Three air valves on a common manifold, 380 g in all, must hang beside an upright T-slot post that stands 160 mm high on a machine table. The post is 38.1 mm wide, and M6 T-nuts slide in the slot in the middle of its face; the manifold's centre line lies 40 mm to one side of that slot, its two M4 screws pass through 16 mm of manifold at 28 and 112 mm above the table, and its body reaches 25 mm either side of its line and from 21 to 119 mm up. Tubes and cables tug lightly on the valves, and we build ten machines a year.

The valves sit to one side of the post, so a flat plate bridges the two. It measures 85 x 125 mm: one edge is flush with the post's far side, the other just covers the valves, and the lower edge stays 4 mm above the table.

Two 6.6 mm holes, 30 and 100 mm up, take M6 screws into the T-nuts. Their 70 mm spacing keeps the plate from turning under the offset weight, and their heads stay 10 mm clear of the valves. The manifold screws into two M4 threads in the plate, so no nuts are needed behind it.

The plate is 6 mm thick for the sake of those threads: a 20 mm screw leaves 4 mm in the plate, enough for 380 g. It is laser-cut from 6061-T6, then drilled and tapped, with 3 mm corner radii.

The part in build123d (millimetres):

```python
"""Valve plate, built lying down about its middle: x runs from the valves toward the post, y is up, and y = 0 is 66.5 above the table."""

from types import SimpleNamespace as Sizes
from build123d import *

TAP_DRILL = {2: 1.6, 3: 2.5, 4: 3.3, 5: 4.2, 6: 5, 8: 6.8, 10: 8.5, 12: 10.2}
CLEAR = {2: 2.4, 3: 3.4, 4: 4.5, 5: 5.5, 6: 6.6, 8: 9, 10: 11, 12: 13.5}
LARGE_PROFILE = Sizes(w=38.1, mouth=8.2, lip=4, room=20, deep=12, bore=TAP_DRILL[8])
VALVE_POST = (-102, 138)
VALVE_PLATE, VALVE_PLATE_Z, VALVE_Y, VALVE_SCREW_Z, VALVE_POST_Z = (85, 125, 6), 4, 98, (28, 112), (30, 100)


def flat_plate(w, h, t, r=0, holes=()):
    """A plate about the origin; holes: (diameter, places)."""
    with BuildPart() as plate:
        with BuildSketch():
            RectangleRounded(w, h, r) if r else Rectangle(w, h)
            for d, places in holes:
                with Locations(*places):
                    Circle(d / 2, mode=Mode.SUBTRACT)
        extrude(amount=t)
    return plate.part


VALVE_PLATE_Y = VALVE_POST[1] + LARGE_PROFILE.w / 2 - VALVE_PLATE[0] / 2

middle = VALVE_PLATE_Z + VALVE_PLATE[1] / 2

result = flat_plate(*VALVE_PLATE, 3, [(CLEAR[6], [(VALVE_POST[1] - VALVE_PLATE_Y, z - middle) for z in VALVE_POST_Z]), (4, [(VALVE_Y - VALVE_PLATE_Y, z - middle) for z in VALVE_SCREW_Z])])
```
